Fifteen thousand of these are needed a year, three to a drill chuck, to grip round shanks from 1 to 13 mm. Each slides forward and inward on a hood's cone of 20 degrees a side. The datum is the floor of a T-slot in the pushing screw, at its rearmost: carried back to that plane, the cone would be 41.3 mm across, and its mouth is 31.5 mm ahead. The T-slot is 2 mm high and 6.5 wide off the axis, under a 1.5 mm lip with a 4 mm throat. A guide slot 6 mm wide steers the piece, with ledges 8.4 mm across lying 2.1 mm under the cone, their inner edges chamfered 0.3 mm. The screw travels 17.2 mm. At the hardest cut each piece takes 4.7 kN from the screw and presses on the shank with 9.5 kN, among chips and oil. The gripping faces must stay parallel to the axis.

Hard contact on the shank, cone and screw calls for a through-hardening steel, so I take 100Cr6. The jaw is milled from flat bar from both sides, hardened and ground.

It is 28 mm long, and rearmost it sets 13.4 mm between the jaws. The gripping land is 1.5 mm wide, with no knife edge to chip, between flanks at 120 degrees. The three jaws' flanks meet at 0.87 mm, just under the smallest drill. A 1 mm bevel at the tip leads the shank in.

The back slopes at 20 degrees with an 8 mm radius. The cone is flatter than that even at its mouth, so the jaw bears along its middle and not on its edges. Wings 8 mm wide and 2.07 deep run on the ledges with 0.03 mm of play, which keeps the land parallel. Their roots have 0.3 mm radii.

At the rear, two 2.5 mm grooves leave a T-head 1.9 mm thick on a 3.8 mm neck, free to slide inward as the screw pushes.

The model, in CadQuery:

```python
"""Jaw. x runs outward from the gripping land."""

from math import cos, radians, sin, sqrt, tan
import cadquery as cq

BODY_L = 54.5
SHELL_AT = 16
BAND_END = 27.5
HOOD_AT, HOOD_L = SHELL_AT + BAND_END, 48.5
CONE, CONE_NOSE_R = 20, 9  # the jaws' seat: degrees a side, radius in the nose's plane
NOSE_AT = HOOD_AT + HOOD_L
HEAD_T = 9
TEE_T = 2
THROAT_W = 4
LIP_T = 1.5
SLOT_W = 6
TRACK_DEPTH = 2.1
SIDE_PLAY = 0.1
HOOK_PLAY = 0.1
NECK_PLAY = 0.2
WING_PLAY = 0.03  # ground wings on ground ledges keep the jaws parallel on a shank that is held short
OPEN_D = 13.4  # against the cone; 13.25 when the jaws hang in their play
JAW_L, JAW_H, HEEL_H, JAW_T, LAND_W, LEAD_IN = 28, 11.4, 10.2, SLOT_W - SIDE_PLAY, 1.5, 1
WING_W, WING_DEPTH, WING_ROOT_R, BACK_R = 8, TRACK_DEPTH - WING_PLAY, 0.3, 8
HOOK_T, GROOVE_W, JAW_NECK_T = TEE_T - HOOK_PLAY, 2.5, THROAT_W - NECK_PLAY
JAW_AT = BODY_L + HEAD_T - LIP_T - TEE_T
SLOPE = tan(radians(CONE))


def cone_d(at):
    """Diameter of the hood's inner cone, on which the jaws slide, at a station."""
    return 2 * (CONE_NOSE_R + (NOSE_AT - at) * SLOPE)


JAW_TIP_H = (cone_d(JAW_AT + JAW_L) - OPEN_D) / 2


def track_plane(r, z):
    """Tangent to the cone at (r, z): x runs rearward along it, z stands out of it."""
    a = radians(CONE)
    return cq.Plane(origin=(r, 0, z), xDir=(sin(a), 0, -cos(a)), normal=(cos(a), 0, sin(a)))


flank = (WING_W - LAND_W) / 2 * tan(radians(30))
back = track_plane(JAW_TIP_H, JAW_L)

# the land between two flanks at 120 degrees
jaw = (
    cq.Workplane("XY")
    .polyline([
        (0, -LAND_W / 2), (flank, -WING_W / 2), (JAW_H, -WING_W / 2),
        (JAW_H, WING_W / 2), (flank, WING_W / 2), (0, LAND_W / 2),
    ])
    .close()
    .extrude(JAW_L)
)

# the back, rounder than the cone, and its wings
wing_y = sqrt(BACK_R**2 - (BACK_R - WING_DEPTH) ** 2)
section = (
    cq.Workplane(cq.Plane(origin=back.origin, xDir=back.zDir, normal=back.xDir))
    .moveTo(-WING_DEPTH - 2 * JAW_H, -JAW_T / 2)
    .lineTo(-WING_DEPTH - WING_ROOT_R, -JAW_T / 2)
    .tangentArcPoint((WING_ROOT_R, -WING_ROOT_R))
    .lineTo(-WING_DEPTH, -wing_y)
    .threePointArc((0, 0), (-WING_DEPTH, wing_y))
    .lineTo(-WING_DEPTH, JAW_T / 2 + WING_ROOT_R)
    .tangentArcPoint((-WING_ROOT_R, -WING_ROOT_R))
    .lineTo(-WING_DEPTH - 2 * JAW_H, JAW_T / 2)
    .close()
    .extrude(2 * JAW_L, both=True)
)
jaw = jaw.intersect(section)

# the grooves that leave a T-head
grooves = (
    cq.Workplane("YZ", origin=(0, 0, HOOK_T + GROOVE_W / 2))
    .rarray(JAW_NECK_T + WING_W, 1, 2, 1)
    .rect(WING_W, GROOVE_W)
    .extrude(JAW_H)
)
jaw = jaw.cut(grooves)

# the lead-in for a shank, and the heel that ends the wings
ends = (
    cq.Workplane("XZ")
    .polyline([(0, JAW_L - LEAD_IN), (LEAD_IN, JAW_L), (0, JAW_L)])
    .close()
    .polyline([(HEEL_H, 0), (JAW_H, 0), (JAW_H, HOOK_T + GROOVE_W)])
    .close()
    .extrude(WING_W, both=True)
)
jaw = jaw.cut(ends)

result = jaw
```
